A motor board and a small computer with a radio ride on a walking robot. They need a housing that lets cables be plugged in while its lid is shut.

Datum: the centre of the housing's underside, y to the rear.
- The housing stands on a deck with M3 threads at x = ±50, y = -18 and 26. Four posts with 6 mm studs screw into them and carry the board.
- The board's top is at 8.6 mm, its front edge at y = -22, its rear edge at y = 32 and its ends at x = ±63. Its two rear corners are cut off, 12 mm each way, to clear the lid's screws and what holds them. The stack reaches 26.2 mm up.
- Plugs at the rear: 12.9 mm wide at x = ±24, and 9.9 mm wide at x = ±7.5. At the right end: 12.9 mm wide at y = -2. With their latches they reach 10 mm above the board.
- Six 1.7 mm wires enter at the front, 3.9 mm up, every 10 mm from x = -9 to 41.
- A terminal strip begins at y = -36.
- The lid's M3 screws stand at x = ±60.5, y = ±29.5, and come out often.

Make one a year, with no tooling.

The radio sits inside, so the walls must not shield it, and a single box cannot pay for a mould. Nylon powder printing answers both, and the side windows cost nothing extra.

The box is 132 x 70 x 29 mm. Its 2.5 mm walls leave 0.5 mm beyond the board's ends and rear edge, so the sockets stand right behind their windows. The front wall ends 1 mm short of the terminal strip.

Each window is 12 mm high and 1.2 mm wider than its plug. It starts 1 mm below the board's top and leaves room to press the latch from outside. Wires pass through 3 mm holes.

Lid screws that come out often would wear threads in nylon. The corner bosses therefore have 4 mm holes for melted-in metal inserts. The 2 mm floor has clearance holes for the posts, which clamp it down.

The part in build123d (millimetres):

```python
"""Box."""

from build123d import *

CLEAR = {2.5: 2.9, 3: 3.4, 4: 4.5, 5: 5.5}
BRACE_T = 3
BRACE_AT = 201
DECK_T = 6
DECK_AT = BRACE_AT + BRACE_T
BOX = (132, 70, 29)
BOX_AT = DECK_AT + DECK_T
BOX_CORNER = 4
BOX_WALL = 2.5
BOX_FLOOR = 2
BOX_BOSS_D = 8.4
LID_SCREWS = (121, 59)
INSERT = (4, 6)
TERMINAL_AT = (6, -45.5)
TERMINAL_WIRE_Z = 3.9
USED_POLES = (4, 5, 6, 7, 8, 9)  # 12 V, 0 V, stop loop, rotor motor
WIRE_WAY_D = 3
PCB_T = 1.6
MOTOR_BOARD = (63, -26, 28)  # half its length, front and rear edge
MOTOR_BOARD_Y = 4
MOTOR_BOARD_HOLES = (100, 44)
BOARD_POST_L = 5
MOTOR_BOARD_AT = BOX_AT + BOX_FLOOR + BOARD_POST_L
SOCKET_PITCH = 3  # Micro-Fit 3.0, two rows, at the board's edge behind a window
SOCKET = (3.65, 9.9, 7.4)  # width beyond its contacts' pitches, deep, high
SOCKET_PLUG = (2.8, 7.7, 8.3)  # narrower than the socket, long outside it, high
SOCKET_WINDOW = (1.2, -1, 11)  # wider than the plug, sill and lintel from the board's top
LEG_SOCKETS = [(-24, MOTOR_BOARD[2], 0), (MOTOR_BOARD[0], -6, -90), (24, MOTOR_BOARD[2], 0)]  # x, y, turn
SENSOR_SOCKETS = [(7.5, MOTOR_BOARD[2], 0), (-7.5, MOTOR_BOARD[2], 0)]  # index switch; rotor motor's encoder and thermal switch
LEG_WAYS, SENSOR_WAYS = 8, 6
TERMINAL_STRIP_POLES = 12  # poles
TERMINAL_STRIP_PITCH = 10  # pitch


def grid(size, centre=(0, 0)):
    return [(centre[0] + i * size[0] / 2, centre[1] + j * size[1] / 2) for i in (-1, 1) for j in (-1, 1)]


def facing(point, normal):
    return Plane(point, z_dir=normal).location


BOARD_POSTS = grid(MOTOR_BOARD_HOLES, (0, MOTOR_BOARD_Y))
POLES = [TERMINAL_AT[0] + (pole - (TERMINAL_STRIP_POLES - 1) / 2) * TERMINAL_STRIP_PITCH for pole in USED_POLES]


def socket_width(ways):
    return ways / 2 * SOCKET_PITCH + SOCKET[0]


def socket_places(sockets):
    """On the motor board's top, in the middle of each socket's face; y points out of the box."""
    return [Pos(x, y) * Rot(0, 0, turn) for x, y, turn in sockets]


def box_room(inset=0):
    """The inside of box and lid, between the corner bosses."""
    with BuildSketch(mode=Mode.PRIVATE) as room:
        Rectangle(BOX[0] - 2 * (BOX_WALL + inset), BOX[1] - 2 * (BOX_WALL + inset))
        with GridLocations(*LID_SCREWS, 2, 2):
            Circle(BOX_BOSS_D / 2 + inset, mode=Mode.SUBTRACT)
        with GridLocations(LID_SCREWS[0] + BOX_BOSS_D, LID_SCREWS[1] + BOX_BOSS_D, 2, 2):
            Rectangle(BOX_BOSS_D, BOX_BOSS_D, mode=Mode.SUBTRACT)
    return room.sketch


(length, width, height), (play, sill, lintel) = BOX, SOCKET_WINDOW
with BuildPart() as box:
    with BuildSketch():
        RectangleRounded(length, width, BOX_CORNER)
    extrude(amount=height)
    extrude(Pos(0, 0, BOX_FLOOR) * box_room(), amount=height, mode=Mode.SUBTRACT)
    with Locations(*[(*point, height) for point in grid(LID_SCREWS)]):
        Hole(INSERT[0] / 2, INSERT[1] + 1.5)
    with Locations(*BOARD_POSTS):
        Hole(CLEAR[3] / 2)
    for sockets, ways in ((LEG_SOCKETS, LEG_WAYS), (SENSOR_SOCKETS, SENSOR_WAYS)):
        with Locations(*[Pos(0, MOTOR_BOARD_Y, MOTOR_BOARD_AT + PCB_T - BOX_AT + sill) * place for place in socket_places(sockets)]):
            Box(socket_width(ways) - SOCKET_PLUG[0] + play, 2 * BOX_WALL, lintel - sill, align=(Align.CENTER, Align.MIN, Align.MIN), mode=Mode.SUBTRACT)  # windows for the plugs
    with Locations(*[facing((x, -width / 2, TERMINAL_WIRE_Z), (0, -1, 0)) for x in POLES]):
        Hole(WIRE_WAY_D / 2, BOX_WALL)

result = box.part
```
